- Gives a plastic foot a lasting thread, so that a robot's body can be screwed to its base and taken off again.
- Datum: the top of the base plate, 4 mm steel.
- From below, an M5 × 16 screw comes through a 2 mm washer and a 9 mm hole in the plate. The body is shifted by up to 2 mm any way before tightening.
- Above the plate is the foot's boss, 16 mm across. It starts 2 mm up and has a blind hole 10.2 mm wide and 14 deep.
- Clamping force about 3 kN. It must not pass through the plastic, which would creep.
- Pull from the body: 58 N.
- Damp from mopping.
- 600 a year.

The screw should clamp metal against metal. So the insert has a flange that rests on the plate, and a shank that is bonded up into the foot.

- The flange is 16 mm across, like the boss, and 2 mm thick. With the body shifted by the full 2 mm, the hole's edge lies 6.5 mm from the insert's axis. The flange's flat reaches 7.5 mm, so it still bears all round.
- That flat has 113 mm² outside the hole: 3,000/113 = 27 MPa, easy for brass.
- The shank is 10 mm across and 12 long, with a 0.1 mm bond line in its hole. It ends 2 mm short of the hole's bottom, which leaves room for adhesive.
- The M5 thread runs right through its 14 mm, and the screw uses 10.

Free-cutting brass resists damp and turns fast from bar. The piece is tapped and parted off, and its flange is faced in a second chucking.

CAD program (build123d, mm):

```python
"""Tab insert. Bonded into a foot of the body. Its flange bears on the chassis, so the screw's preload passes through no nylon."""

from build123d import *

BASE = (Align.CENTER, Align.CENTER, Align.MIN)
LEAD_IN = 0.5
TAB_BOSS = 16
TAB_FLANGE = 2
TAB_SHANK = (10, 12)

with BuildPart() as part:
    Cylinder(TAB_BOSS / 2, TAB_FLANGE, align=BASE)
    Cylinder(TAB_SHANK[0] / 2, TAB_FLANGE + TAB_SHANK[1], align=BASE)
    chamfer([part.edges().sort_by(Axis.Z)[k] for k in (0, -1)], LEAD_IN)
    Hole(2.5)

result = part.part
```
